Each half of an oval locket needs a firm closing face that also keeps a photograph in. Heights count from the seam plane, y from the body centre toward the catch.

- Seat: an oval recess of 31.45 x 24.45 mm in a thin brass shell, with its ledge 0.5 mm from the seam plane. The faces of the two halves meet on that plane and stop the lid.
- Hinge tubes of 1.4 mm, axis on the seam plane at y = -12.3, are soldered against this part or turn past it, 0.05 mm away at the seam plane.
- A clear cover, 29.5 x 22.5 mm oval, lies behind it and must not fall out. A notch of 1.5 mm radius in the cover's edge, at the catch, clears the catch's foot. At least 25 x 18 mm of picture must show.
- Back half only: the catch's 0.5 mm wire foot rises inward at 70°. At ledge height its outer side is at y = 11.37; it pushes outward there and needs solder on both flanks.
- 20,000 a year, two per locket.

A flat ring blanked from 0.5 mm brass fills the recess up to the seam plane and solders to the shell. Its outline is 31.4 x 24.4 mm, which leaves 0.025 mm all round for solder, and it is cut straight at y = -11.55 to lie along the hinge tubes.

The window is 28 x 20.35 mm. It overlaps the cover by 0.75 mm, save at the cover's notch, and by 1.4 mm at the hinge, where the window too is straight and leaves a web of 1.7 mm behind the tubes.

The catch foot stands in a notch 0.6 mm wide, with 0.05 mm for solder on each flank. The notch ends at y = 11.37, so the foot bears on brass. That leaves 0.83 mm of web, a thin wall for a compound die, so the notch is punched one station before window and outline. The front half needs no notch, but carrying it there lets one die serve both halves.

The model, in OpenSCAD:

```openscad
/* Rim. */

$fn = 96;

LENGTH = 32;
WIDTH = 25;
A = LENGTH / 2;
B = WIDTH / 2;
WALL_LEAN = 5;
SHOULDER_R = 0.8;
SHOULDER_Z = 0.85;
SHOULDER_Y = B - SHOULDER_R / cos(WALL_LEAN) - SHOULDER_Z * tan(WALL_LEAN);
SOLDER_GAP = 0.05;
RIM_T = 0.5;
RIM_INSET = 0.3;
WINDOW_INSET = 2;
HINGE_WEB = 1.7;  // the least width of a rim along the hinge, where it bears the knuckles
TUBE_D = 1.4;
TUBE_SUNK = 0.2;  // the axis lies so far inside the outline of the body, LENGTH x WIDTH
HINGE_GAP = 0.05;  // solder on one half, running clearance on the other; set with shims while soldering
HINGE_Y = TUBE_SUNK - B;
CRADLE_R = TUBE_D / 2 + HINGE_GAP;
CATCH_D = 0.5;
STEM_LEAN = 18;
KNOB_D = 0.9;
KNOB_EDGE = 0.08;
STEM_L = 2.3;
HOOK_R = 1;
FOOT_RISE = 70;
NOTCH_W = CATCH_D + 2 * SOLDER_GAP;
CREST_ANGLE = 30;
RAMP = 45;
CATCH_OVERLAP = 0.12;
CATCH_PRELOAD = 0.04;  // set at the bench; the preload on the ramp draws the rims together
HOOK_ANGLE = STEM_LEAN + 90 + FOOT_RISE;
BRIM_R = KNOB_D / 2 - KNOB_EDGE;
CREST_Y = SHOULDER_Y + SHOULDER_R * cos(CREST_ANGLE);
CREST_Z = SHOULDER_Z + SHOULDER_R * sin(CREST_ANGLE);
BRIM_Y = CREST_Y + KNOB_EDGE - CATCH_OVERLAP - CATCH_PRELOAD;
BRIM_Z = CREST_Z + KNOB_EDGE * tan(RAMP / 2) + CATCH_OVERLAP / tan(RAMP);
FOOT_Y = BRIM_Y + (BRIM_R - HOOK_R) * cos(STEM_LEAN) + STEM_L * sin(STEM_LEAN)
    + HOOK_R * cos(STEM_LEAN - HOOK_ANGLE);
FOOT_Z = BRIM_Z + (BRIM_R - HOOK_R) * sin(STEM_LEAN) - STEM_L * cos(STEM_LEAN)
    + HOOK_R * sin(STEM_LEAN - HOOK_ANGLE);
NOTCH_Y = FOOT_Y + (FOOT_Z + RIM_T) / tan(FOOT_RISE) + CATCH_D / 2 / sin(FOOT_RISE);  // its end bears on the side of the foot

// An oval, cut straight along the hinge at straight_y.
module oval(inset, straight_y) {
    intersection() {
        scale([A - inset, B - inset]) circle(r = 1, $fn = 360);
        translate([-A, straight_y]) square([LENGTH, WIDTH]);
    }
}

// The oval of a rim, cut straight along the hinge.
module rim_outline() {
    oval(RIM_INSET, HINGE_Y + CRADLE_R);
}

// The opening of a rim, straight along the hinge.
module window() {
    oval(WINDOW_INSET, HINGE_Y + CRADLE_R + HINGE_WEB);
}

// With the notch for the foot of the catch; both rims come from one die.
module notched_window() {
    window();
    hull()
        for (y = [NOTCH_Y - WINDOW_INSET + NOTCH_W / 2, NOTCH_Y - NOTCH_W / 2])
            translate([0, y]) circle(d = NOTCH_W);
}

linear_extrude(RIM_T)
    difference() {
        rim_outline();
        notched_window();
    }
```
